The neutral cable of a load center ends in one lug, while the branch neutrals end in four bars. This conductor joins them. Datum: x 0 midway across the pan that carries it, y 0 on the lug's middle, z 0 on the pan's floor; bars run along y; millimetres.

- 200 A enters at the lug and divides about evenly among the bars.
- Lug: 24 wide, at x −77.5 on z 24, with M5 threads in its underside at y ±6.
- Bars: 9 wide, at x −110.5 and 101.5 on z 3, and at x −94.5 and 79 on z 24. M4 screws come down through them at y 0, but at y 2.5 in the bar at x 79.
- Wires pass right through the low bars, from 5.1 above the fixing screw and from 14.7 below it. Leave their way free.
- An M5 bonding screw passes down at (101.5, −9.1).
- Between x ±57 a cover presses on the tie at z 3; live straps cross above.
- Dry indoors; 20,000 a year.

Five seats on two levels can be had from one strip of copper: blanked, given eight bends, tapped and tinned. No joint lies between the lug's seat and the bars' seats.

The strip is 3 mm thick. Where it carries most it is 24 mm wide, so even the full 200 A would load it with 200 / 72 = 2.8 A/mm². Between the raised seats it runs flat on the floor, under the cover and the live straps.

Both ends narrow to 9.5 mm. Each feeds a single bar, and 50 A on 28.5 mm² is 1.8 A/mm². At full width, the risers would block the wire hole just above each low bar's fixing screw, and the right end would stand in the way of the bonding screw. Under the bar at x 79 the strip is 15 mm wide, set off-centre to follow its screw.

The bars' screws find M4 threads in the tie itself, about four turns deep. The lug has its own threads, so there the tie has plain 5.5 mm holes.

The model, in OpenSCAD:

```openscad
// Neutral tie.

$fn = 96;
eps = 0.01;

WALL = 2.5;
INSULATOR_T = 2.5;
BUS_T = 2.5;
GROOVE_H = 1.5;
B_SEAT = INSULATOR_T + GROOVE_H;
PAN_UNDER = B_SEAT + BUS_T;
PAN_FLOOR = PAN_UNDER + WALL;
TIE_W = 24;
TIE_MID_W = 15;
TIE_END_W = 9.5;
TIE_T = 3;
TIE_R = 2.4;
LOW_SEAT = PAN_FLOOR + TIE_T;
HIGH_SEAT = 33;  // wires for the upper bars pass over the lower bars' screws
TIE_RISERS = [-102, -61.5, 64.5, 88];
TIE_ENDS = [-116, 107.5];
TIE_STEPS = [-97.5, 70, 83.5];
BAR_TAP = 4;
BARS = [-110.5, -94.5, 101.5];
ODD_BAR_X = 79;
ODD_BAR_SHIFT = 2.5;
N_LUG_X = -77.5;
N_LUG_FIX = 6;
N_LUG_CLEAR = 5.5;  // clearance hole

// A point given from a pivot, turned by an angle, and counted from the pivot's origin.
function turned(point, angle, about = [0, 0]) =
    about + [point[0] * cos(angle) - point[1] * sin(angle),
             point[0] * sin(angle) + point[1] * cos(angle)];

function heading(start, end) = atan2(end[1] - start[1], end[0] - start[0]);

// The arc that runs beside a corner of a path, shift to the left of its middle.
function bend_arc(before, point, after, shift, radius) =
    let (way = heading(before, point),
         bend = heading(point, after) - way,
         side = sign(bend),
         centre = turned([0, side * radius / cos(bend / 2)], way + bend / 2, point),
         steps = ceil($fn * abs(bend) / 360))
    [for (i = [0:steps])
        turned([0, side * shift - radius] * side, way + bend * i / steps, centre)];

// One edge of a strip, shift to the left of its middle.
function strip_edge(path, shift, radius) =
    let (last = len(path) - 1)
    concat(
        [turned([0, shift], heading(path[0], path[1]), path[0])],
        [for (i = [1:last - 1])
            each bend_arc(path[i - 1], path[i], path[i + 1], shift, radius)],
        [turned([0, shift], heading(path[last - 1], path[last]), path[last])]);

// The section of a strip whose middle follows a path, bent to one inside radius.
module bent(path, thickness, radius) {
    middle_r = radius + thickness / 2;
    left = strip_edge(path, thickness / 2, middle_r);
    right = strip_edge(path, -thickness / 2, middle_r);
    polygon(concat(right, [for (i = [len(left) - 1:-1:0]) left[i]]));
}

// A cutter through the whole height, between two xs and two ys.
module notch(xs, ys) {
    translate([xs[0], min(ys), -eps])
        cube([xs[1] - xs[0], abs(ys[1] - ys[0]), HIGH_SEAT + 2 * eps]);
}

module holes(places, d) {
    for (p = places)
        translate([p[0], p[1], -eps])
            cylinder(d = d, h = HIGH_SEAT + 2 * eps);
}

LOW = LOW_SEAT - TIE_T / 2 - PAN_FLOOR;
HIGH = HIGH_SEAT - TIE_T / 2 - PAN_FLOOR;
TIE_PATH = [
    [TIE_ENDS[0], LOW], [TIE_RISERS[0], LOW], [TIE_RISERS[0], HIGH],
    [TIE_RISERS[1], HIGH], [TIE_RISERS[1], LOW],
    [TIE_RISERS[2], LOW], [TIE_RISERS[2], HIGH],
    [TIE_RISERS[3], HIGH], [TIE_RISERS[3], LOW], [TIE_ENDS[1], LOW]
];
TIE_TAPS = concat([for (x = BARS) [x, 0]], [[ODD_BAR_X, ODD_BAR_SHIFT]]);

module tie() {
    difference() {
        rotate([90, 0, 0])
            linear_extrude(TIE_W, center = true)
                bent(TIE_PATH, TIE_T, TIE_R);
        for (s = [-1, 1]) {
            notch([TIE_ENDS[0] - eps, TIE_STEPS[0]], [s * TIE_END_W / 2, s * TIE_W]);
            notch([TIE_STEPS[s > 0 ? 2 : 1], TIE_ENDS[1] + eps], [s * TIE_END_W / 2, s * TIE_W]);
        }
        notch([TIE_STEPS[1], TIE_STEPS[2] + eps], [TIE_MID_W - TIE_END_W / 2, TIE_W]);
        holes(TIE_TAPS, BAR_TAP);
        holes([for (s = [-1, 1]) [N_LUG_X, s * N_LUG_FIX]], N_LUG_CLEAR);
    }
}

tie();
```
